House the power electronics behind a servo motor; 6,000 a year, IP65. Datum: x right and y rearward from the flange face's middle, z up from its foot. Stay within x ≥ −35, z ≥ 0.

- Motor: spigot 58 x 5 at y 162, z 35; M4 threads at x ±26.4, z 35 ± 20.5. Its body reaches x 35.
- Control unit (0.6 kg) on z 82: opening 12 x 40 at (−12.4, 219); M4 at (40, 193), (−18, 292.8), (33, 292.8); 4 mm dowels at (−30.3, 193), (22.5, 292.8).
- Covers: x 57 and y 298. Place their M3 screws yourself.
- Power board on x −16.5: M3 at y 239 ± 47, z 24 and 63.5.
- Hot power module, 44.4 x 22, on x −26 at y 239, z 38: screws 41 apart; sensor screw at y 271.
- Braking resistor from x 46.5, ears on x 52 at y 133, z 27: screws 52 apart.
- At y 298: filter board M2.5 at x −7 and 43, z 16 and 64; earth screw M4 at x −18, z 46.

Openings on four sides, many bosses and a heat path through the wall call for a die casting in A380. The die opens to the right, and three slides form the motor bore, the rear window and the deck's openings. Walls are about 3 mm, with 0.6° of draft outside and 1.1° inside.

The resistor lies beside the motor, so the housing reaches forward there as a shallow arm. Its face toward the motor is at x = 44, which leaves 9 mm to the motor.

The power module's seat rises from the floor to x = −26. That makes 9 mm of metal, too thick to cast soundly, so three outside pockets 5 mm deep core it out.

The deck, the two cover faces and the module's seat get 0.5 mm of stock and are machined flat. The motor's seat is faced at y = 162, leaving a wall of at least 4 mm round the sealed bore. Ribs along the walls take the cover screws, outside the sealed room. Tabs in the rear window carry the filter board and earth screw.

The part in CadQuery (millimetres):

```python
"""Power housing."""

import math
import cadquery as cq

PITCH = {2.5: 0.45, 3: 0.5, 4: 0.7}
CLEARANCE = {2.5: 2.9, 3: 3.4, 4: 4.5}
POINT_ANGLE = 140
STOCK = 0.5  # left on cast faces that are machined
LEAD_IN = 0.5
FRAME = 70
AXIS_Z = FRAME / 2
SHIELD_END = 162
REAR_SPIGOT_D = 58
DRIVE_SCREWS = [(x, y) for x in (-26.4, 26.4) for y in (-20.5, 20.5)]
LEFT, SIDE_RIM, DECK, REAR = -AXIS_Z, 57, 82, 298
FRONT_WALL, ARM_FRONT, ARM_LEFT, ARM_TOP, ARM_BLEND = 160.5, 90, 44, 54.5, 12
WALL, ROOM_FRONT, ROOM_LEFT, ARM_FLOOR = 3, 166, -31.5, 46.5
OUTER_DRAFT, INNER_DRAFT = 0.6, 1.1
FACED_TO = 40  # the motor's seat is faced up to here
LOBE_R, RIB_R, DECK_RIB_Z = 4.7, 4.2, 74.8
SIDE_SCREWS_HIGH = [(193, DECK - LOBE_R), (REAR - LOBE_R, DECK - LOBE_R)]
SIDE_SCREWS_LOW = [(131, ARM_TOP - LOBE_R), (131, LOBE_R), (193, LOBE_R), (243, LOBE_R), (REAR - LOBE_R, LOBE_R)]
SIDE_SCREW_NOSE = (ARM_FRONT + 5.5, 27)
SIDE_SCREWS = [*SIDE_SCREWS_HIGH, *SIDE_SCREWS_LOW, SIDE_SCREW_NOSE]
COVER_THREAD, REAR_THREAD, UNIT_THREAD, POST_THREAD, SEAT_THREAD = 8.8, 5.8, 8.1, 7.2, 5.3
DECK_WINDOW = (-12.4, 219, 12, 40)  # middle x and y, width, length
DECK_POCKETS = [(-25.5, 34, 193), (-26.5, -21.7, 293), (-14, 6.5, 293), (13.5, 18.2, 293), (36.5, 41, 293)]  # from and to in x, and y
DOWELS = [(LEFT + LOBE_R, SIDE_SCREWS_HIGH[0][0]), (22.5, REAR - 5.2)]  # they lead the control unit onto its plug
DOWEL_D = 4
DOWEL_SUNK = 7
DOWEL_DRILL = 3.8
HEAD_SEAT = 8  # square flats on the drafted front wall, under the housing screws
REAR_WINDOW = (9, 40, 78, 59)  # middle x and z, width, height
REAR_SCREWS = [(x, z) for x in (-30, 10, 44) for z in (5.7, DECK - LOBE_R)]
EARTH_STUD = (-18, 46)
STUD_D = 10
STUD_LENGTH = 5.8
RESISTOR_AT = (133, 27)
RESISTOR_EARS = 52
RESISTOR_SEAT = 52
BOARD_MIDDLE = (239, 40)
POWER_BOARD_X = -16.5
BOARD_POSTS = [(u, v) for u in (-47, 47) for v in (-16, 23.5)]
MODULE_AT, MODULE, MODULE_SCREWS, MODULE_SEAT = (0, -2), (44.4, 22, 5.4), 41, -26
SENSOR_AT, SENSOR_LOBE = (32, MODULE_AT[1]), 8  # the heat sensor is screwed to a lobe of the module's seat
FILTER_AT = (18, 40)
FILTER_TAB = 7
FILTER_SCREWS = [(u, v) for u in (-25, 25) for v in (-24, 24)]
UNIT_SCREWS = [(40, SIDE_SCREWS_HIGH[0][0]), (-18, REAR - 5.2), (33, REAR - 5.2)]


def slope(angle):
    return math.tan(math.radians(angle))


def side_plane(x):
    """Drawn in y and z, at x; its normal looks toward the side cover."""
    return cq.Workplane("YZ", origin=(x, 0, 0))


def rear_plane(y):
    """Drawn in x and z, at y; its normal looks toward the flange."""
    return cq.Workplane("XZ", origin=(0, y, 0))


def turned(*points):
    """A turned shape, from the corners (radius, z) of its half section."""
    return cq.Workplane("XZ").polyline(points).close().revolve(360, (0, 0, 0), (0, 1, 0))


def rounded(width, height, radius, *places):
    return cq.Sketch().push(places).rect(width, height).reset().vertices().fillet(radius).reset()


def holes(tool, workplane, points):
    """The tool at each point, its mouth looking along the workplane's normal."""
    return workplane.pushPoints(points).eachpoint(lambda place: tool.val().moved(place), True)


def pilot_depth(size, depth):
    return round(depth + 3 * PITCH[size], 1)


def tapped_hole(size, depth):
    """A blind thread below z = 0, with its drilled run-out and point."""
    core, floor = (size - PITCH[size]) / 2, pilot_depth(size, depth)
    return turned((0, 0), (size / 2, 0), (size / 2, -depth), (core, -depth), (core, -floor), (0, -floor - core / slope(POINT_ANGLE / 2)))


def side_outline(top, rear, arm=True):
    """The power stage seen from the right, in y and z; the arm beside the motor is the braking resistor's bay."""
    if arm:
        points = [(ARM_FRONT, 0), (rear, 0), (rear, top), (FRONT_WALL, top), (FRONT_WALL, ARM_TOP), (ARM_FRONT, ARM_TOP), (ARM_FRONT, 0)]
    else:
        points = [(FRONT_WALL, 0), (rear, 0), (rear, top), (FRONT_WALL, top), (FRONT_WALL, 0)]
    outline = cq.Sketch().polygon(points).vertices("<X").fillet(1.5).reset()
    if arm:
        blend = cq.selectors.NearestToPointSelector((FRONT_WALL, ARM_TOP, 0))
        outline = outline.vertices(blend).fillet(ARM_BLEND).reset()
    return outline


def soften(face, radius):
    """The face with all its outer corners rounded."""
    inner = face.outerWire().offset2D(-radius)[0]
    return cq.Sketch().face(inner.offset2D(radius)[0])


def side_opening(front, rear, top):
    """A room at the side cover's rim, less the ribs that its screws go into."""
    opening = cq.Sketch().push([((front + rear) / 2, (WALL + top) / 2)]).rect(rear - front, top - WALL).reset()
    for y, z in SIDE_SCREWS_HIGH + SIDE_SCREWS_LOW:
        tip = DECK_RIB_Z if z > ARM_TOP else z
        middle = tip + (5 if z > 2 * LOBE_R else -5)
        opening = opening.push([(y, middle)]).slot(10, 2 * RIB_R, angle=90, mode="s").reset()
        if y > REAR - WALL - LOBE_R:
            opening = opening.push([(y + 5, tip)]).slot(10, 2 * RIB_R, mode="s").reset()
    opening = opening.push([(SIDE_SCREW_NOSE[0] - 5, SIDE_SCREW_NOSE[1])]).slot(10, 2 * RIB_R, mode="s").reset()
    return soften(opening.clean().faces().val(), 2.2)


def on_power_board(u, v):
    """y and z of a point of the power board."""
    return BOARD_MIDDLE[0] + u, BOARD_MIDDLE[1] + v


POSTS_YZ = [on_power_board(*p) for p in BOARD_POSTS]
MODULE_YZ = [on_power_board(MODULE_AT[0] + side * MODULE_SCREWS / 2, MODULE_AT[1]) for side in (-1, 1)]
RESISTOR_YZ = [(RESISTOR_AT[0] + side * RESISTOR_EARS / 2, RESISTOR_AT[1]) for side in (-1, 1)]
DRIVE_XZ = [(x, AXIS_Z + y) for x, y in DRIVE_SCREWS]
SENSOR_YZ = on_power_board(*SENSOR_AT)
FILTER_XZ = [(FILTER_AT[0] - u, FILTER_AT[1] + v) for u, v in FILTER_SCREWS]
CAST_RIM = SIDE_RIM + STOCK


def head_seat(x):
    """y of the flat under a housing screw's head: the drafted wall's, at the flat's edge toward the floor."""
    return ROOM_FRONT + (CAST_RIM - x + HEAD_SEAT / 2) * slope(INNER_DRAFT)


def heat_seat():
    """The seat that takes the power module's heat, with the lobe for the sensor."""
    height = MODULE_SEAT - ROOM_LEFT
    seat = side_plane(ROOM_LEFT).placeSketch(rounded(MODULE[0] + 7.2, MODULE[1] + 2, 3, on_power_board(*MODULE_AT))).extrude(height, taper=5)
    lobe = side_plane(ROOM_LEFT).pushPoints([(SENSOR_YZ[0] - 7, SENSOR_YZ[1])]).slot2D(14 + SENSOR_LOBE, SENSOR_LOBE).extrude(height, taper=5)
    return seat.union(lobe)


def rear_window_core():
    """What the rear slide forms: the window, less the tabs for the mains lead's earth and for the filter board."""
    x, z, width, height = REAR_WINDOW
    core = rear_plane(REAR + STOCK).placeSketch(rounded(width + 0.4, height + 0.4, 4, (x, z))).extrude(6.5, taper=4)
    core = core.cut(
        rear_plane(REAR + STOCK)
        .pushPoints([(EARTH_STUD[0] - STUD_D, EARTH_STUD[1])])
        .slot2D(3 * STUD_D - 1, STUD_D - 1)
        .extrude(6.5, taper=-4)
    )
    for across, up in FILTER_XZ:
        to_corner = FILTER_TAB if across > FILTER_AT[0] else 0
        middle = (across + to_corner / 2, up + math.copysign(FILTER_TAB / 2, up - z))
        tab = rounded(FILTER_TAB + to_corner, 2 * FILTER_TAB, 3, middle)
        core = core.cut(rear_plane(REAR + STOCK).placeSketch(tab).extrude(6.5, taper=-4))
    return core


def deck_cores():
    """What the top slide forms: the window to the control unit, and pockets in the ribs under the deck."""
    x, y, width, length = DECK_WINDOW
    outlines = [rounded(width + 0.6, length + 0.6, 3.5, (x, y))]
    for start, end, at in DECK_POCKETS:
        outlines.append(rounded(end - start, 4.2, 1.9, ((start + end) / 2, at)))
    return [cq.Workplane("XY", origin=(0, 0, DECK + STOCK)).placeSketch(outline).extrude(-7, taper=4) for outline in outlines]


def power_casting():
    top, rear = DECK + 2, REAR + 2
    housing = side_plane(CAST_RIM).placeSketch(side_outline(top, rear)).extrude(ARM_LEFT - CAST_RIM, taper=OUTER_DRAFT)
    housing = housing.union(
        side_plane(CAST_RIM).placeSketch(side_outline(top, rear, arm=False)).extrude(LEFT - CAST_RIM, taper=OUTER_DRAFT)
    )
    # The resistor's bay runs on into the main room
    bay = side_opening(ARM_FRONT + WALL, ROOM_FRONT + 10, ARM_TOP - WALL)
    room = side_opening(ROOM_FRONT, REAR - WALL, DECK - WALL)
    housing = housing.cut(side_plane(CAST_RIM).placeSketch(bay).extrude(ARM_FLOOR - CAST_RIM, taper=INNER_DRAFT))
    housing = housing.cut(side_plane(CAST_RIM).placeSketch(room).extrude(ROOM_LEFT - CAST_RIM, taper=INNER_DRAFT))
    # Posts for the boards and the resistor, and the seat that takes the power module's heat
    middle = on_power_board(*MODULE_AT)
    housing = housing.union(side_plane(ROOM_LEFT).pushPoints(POSTS_YZ).circle(8.5 / 2).extrude(POWER_BOARD_X - ROOM_LEFT, taper=3))
    housing = housing.union(heat_seat())
    for x, z in DRIVE_XZ:
        flat = cq.Workplane("XY", origin=(x, head_seat(x) - 0.5, z)).box(HEAD_SEAT, 1, HEAD_SEAT)
        housing = housing.union(flat)
    housing = housing.union(side_plane(ARM_FLOOR).pushPoints(RESISTOR_YZ).circle(7.5 / 2).extrude(RESISTOR_SEAT - ARM_FLOOR, taper=4))
    tip = EARTH_STUD[0] + STUD_D / 2 + 1
    housing = housing.union(
        cq.Workplane("XY", origin=(0, 0, EARTH_STUD[1]))
        .polyline([(ROOM_LEFT, REAR + STOCK), (ROOM_LEFT, REAR - STUD_LENGTH), (tip, REAR - STUD_LENGTH + 0.3), (tip, REAR + STOCK)])
        .close()
        .extrude(STUD_D / 2 + 0.1, both=True)
    )
    for step in (-1, 0, 1):
        groove = rounded(MODULE[0] - (0 if step else 12), 4.4, 2, (middle[0], middle[1] + 7.2 * step))
        housing = housing.cut(side_plane(LEFT).placeSketch(groove).extrude(5, taper=5))
    housing = housing.cut(rear_window_core())
    for core in deck_cores():
        housing = housing.cut(core)
    return housing


def dowel_hole():
    """Reamed H7 below z = 0, with a lead-in and its drilled run-out."""
    r, core, reamed = DOWEL_D / 2, DOWEL_DRILL / 2, DOWEL_SUNK + 0.5
    return turned((0, 0), (r + 0.3, 0), (r, -0.3), (r, -reamed), (core, -reamed), (core, -reamed - 1), (0, -reamed - 1 - core / slope(POINT_ANGLE / 2)))


# The side rim, the deck and the rear are faced
housing = power_casting().intersect(
    cq.Workplane("XY").box(200, REAR, 200, centered=False).translate((SIDE_RIM - 200, 0, DECK - 200))
)
# The motor's seat
housing = housing.cut(rear_plane(SHIELD_END).rect(2 * FACED_TO, 600).extrude(3))
housing = housing.cut(rear_plane(SHIELD_END).center(0, AXIS_Z).circle(REAR_SPIGOT_D / 2).extrude(-7))
lead_in = cq.Solid.makeCone(
    REAR_SPIGOT_D / 2 + LEAD_IN, REAR_SPIGOT_D / 2, LEAD_IN, cq.Vector(0, SHIELD_END, AXIS_Z), cq.Vector(0, 1, 0)
)
housing = housing.cut(cq.Workplane(obj=lead_in))
housing = housing.cut(rear_plane(SHIELD_END).pushPoints(DRIVE_XZ).circle(CLEARANCE[4] / 2).extrude(-7))
housing = housing.cut(rear_plane(REAR).pushPoints([EARTH_STUD]).circle(4 / 2).extrude(STUD_LENGTH))
housing = housing.cut(rear_plane(REAR).pushPoints(FILTER_XZ).circle(2.5 / 2).extrude(STUD_LENGTH))

deck = cq.Workplane("XY", origin=(0, 0, DECK))
housing = housing.cut(holes(dowel_hole(), deck, DOWELS))
housing = housing.cut(holes(tapped_hole(3, COVER_THREAD), side_plane(SIDE_RIM), SIDE_SCREWS))
housing = housing.cut(holes(tapped_hole(3, POST_THREAD), side_plane(POWER_BOARD_X), POSTS_YZ))
housing = housing.cut(holes(tapped_hole(3, SEAT_THREAD), side_plane(MODULE_SEAT), [*MODULE_YZ, SENSOR_YZ]))
housing = housing.cut(holes(tapped_hole(3, SEAT_THREAD), side_plane(RESISTOR_SEAT), RESISTOR_YZ))
housing = housing.cut(
    holes(tapped_hole(3, REAR_THREAD), cq.Workplane("ZX", origin=(0, REAR, 0)), [(z, x) for x, z in REAR_SCREWS])
)
housing = housing.cut(holes(tapped_hole(4, UNIT_THREAD), deck, UNIT_SCREWS))

result = housing
```
